This plate carries the camera tower of an amphibious rover; measured from the tower's axis, with x forward, it rests on two upright cross plates centred at x ±75 mm and 380 mm long, and on two side plates centred at y ±195 mm and 160 mm long, all 10 mm thick. The tower's base has a 128 mm flange with six M4 threads on a 96 mm circle, the first on x, and below it a boss of 60 mm that reaches 10 mm down with a cable connector in its middle, while four cord legs that hold the tower's cap down end at x ±48, y ±186 mm and pull with about 25 N each. The tower weighs 3 kg in air, lifts with 25 N in sea water and takes 15 N of drag 230 mm up; we need two plates a year.

The plate must hold a tall, light tower in sea water and tie four uprights together. Drag gives 15 × 0.23 = 3.5 N m. On six screws at 96 mm, with the lift added, the most loaded one pulls with about 28 N, so 10 mm polyethylene is ample. It does not corrode, and a router cuts it from sheet without tooling.

The outline is 160 × 400 mm, flush with the uprights. A disc of 76 mm radius stays solid round the tower, beyond its 64 mm flange. A 60.2 mm hole centres the boss and lets the connector through. On each side the rest opens into windows with crossed 7 mm braces, which save mass, drain water and keep the plate stiff against racking.

Eighteen countersunk M3 holes follow the uprights' centre lines. Four 3 mm holes take the cords, which knot underneath.

CAD program (CadQuery, mm):

```python
"""Pedestal top."""

from math import atan2, degrees, hypot
import cadquery as cq

PLATE, GRID, CORNER_R = 10, 50, 1.8  # the windows' corners are a router's
HALF_W = 190
INNER_W = HALF_W - PLATE
GRID_HOLE = 3
GRID_COLUMNS = [GRID * k for k in range(-3, 4)]
PEDESTAL_L, PEDESTAL_POST, PEDESTAL_BRACE = 160, 20, 7
PEDESTAL_HALF_W = HALF_W + PLATE
DECK_BAY_Y, DECK_RING_R = (60, 182), 76
BASE_BOSS_D = 60
BASE_PCD = 96
CORD_FOOT = (48, 186)
CLEARANCE = {3: 3.4, 4: 4.5}
SINK_D = 6.8  # for ISO 10642 M3


def bay(x0, x1, y0, y1, brace, keep):
    """The windows of a truss bay with two crossed braces; keep is a disc (x, y, r) that stays solid."""
    centre = ((x0 + x1) / 2, (y0 + y1) / 2, 0)
    windows = cq.Workplane("XY", origin=centre).rect(x1 - x0, y1 - y0).extrude(PLATE)
    for s in (1, -1):
        windows = windows.cut(
            cq.Workplane("XY", origin=centre)
            .transformed(rotate=(0, 0, s * degrees(atan2(y1 - y0, x1 - x0))))
            .rect(2 * hypot(x1 - x0, y1 - y0), brace)
            .extrude(PLATE)
        )
    x, y, r = keep
    windows = windows.cut(cq.Workplane("XY").center(x, y).circle(r).extrude(PLATE))
    return windows.edges("|Z").fillet(CORNER_R)


def pedestal_top():
    x = PEDESTAL_L / 2 - PEDESTAL_POST
    windows = bay(-x, x, *DECK_BAY_Y, PEDESTAL_BRACE, (0, 0, DECK_RING_R))
    return (
        cq.Workplane("XY")
        .rect(PEDESTAL_L, 2 * PEDESTAL_HALF_W)
        .circle(BASE_BOSS_D / 2 + 0.1)
        .extrude(PLATE)
        .cut(windows)
        .cut(windows.rotate((0, 0, 0), (0, 0, 1), 180))
    )


mid = PLATE / 2
arch_screws = [
    (s * (PEDESTAL_L / 2 - mid), y)
    for s in (-1, 1)
    for y in GRID_COLUMNS[1:-1:2] + [-INNER_W, INNER_W]
]
side_screws = [(x, s * (HALF_W + mid)) for s in (-1, 1) for x in (-65, -25, 25, 65)]

result = (
    pedestal_top()
    .faces(">Z")
    .workplane(origin=(0, 0, PLATE))
    .tag("top")
    .pushPoints(arch_screws + side_screws)
    .cskHole(CLEARANCE[3], SINK_D, 90)
    .workplaneFromTagged("top")
    .polarArray(BASE_PCD / 2, 0, 360, 6)
    .hole(CLEARANCE[4])
    .workplaneFromTagged("top")
    .rarray(2 * CORD_FOOT[0], 2 * CORD_FOOT[1], 2, 2)
    .hole(GRID_HOLE)
)
```
